Fourteen permanent magnets of a drone motor, each 10 mm long and 6.5 mm wide at its inner face, sit inside this ring, which holds them at 6,200 rpm and closes their magnetic circuit. The magnets' backs lie on a 38.56 mm circle, and a spigot of that same diameter enters from each end, with the two shoulders 13.5 mm apart. The field at the magnets' faces is 1.12 T, there is room out to 44 mm diameter, every gram counts in flight, and we make 600 a year for dry outdoor use.

The ring has to carry flux, so it must be steel; aluminium would leave the circuit open. S235 is cheap, magnetically soft and easy to turn from tube.

The wall follows from the flux. Half of each magnet's flux runs round the ring each way: 1.12 T × 6.5 / 2 mm × 10 mm, over a wall of 1.7 × 13.5 mm, gives about 1.6 T. That is about where mild steel begins to saturate. A 1.2 mm wall would be asked for 2.2 T and would choke the motor. A thicker one only adds mass, so the outside stays at 42 mm.

The bore is 38.6 mm, which leaves 0.04 mm on diameter for adhesive on magnets and spigots. Both mouths have 0.3 mm chamfers to lead the spigots in. Spinning presses the magnets outward against the ring, so the bond isn't pulled. Paint on the outside keeps rust off.

The model, in OpenSCAD:

```openscad
// Flux ring.

$fn = 96;

MOTOR_D = 42;
STATOR_D = 35;
MAGNET_T = 1.5;
AIR_GAP = 0.3;
RING_BORE = STATOR_D + 2 * (AIR_GAP + MAGNET_T);  // leaves the steel behind the magnets thick enough to carry their flux unsaturated
RING_Z = 7.5;
RING_TOP = 21;
RING_CHAMFER = 0.3;

// A body of revolution about z through [diameter, height] points.
module turned(profile) {
    rotate_extrude()
        polygon([for (p = profile) [p[0] / 2, p[1]]]);
}

mouth = RING_BORE + 2 * RING_CHAMFER;

turned([
    [mouth, RING_Z],
    [MOTOR_D, RING_Z],
    [MOTOR_D, RING_TOP],
    [mouth, RING_TOP],
    [RING_BORE, RING_TOP - RING_CHAMFER],
    [RING_BORE, RING_Z + RING_CHAMFER]
]);
```
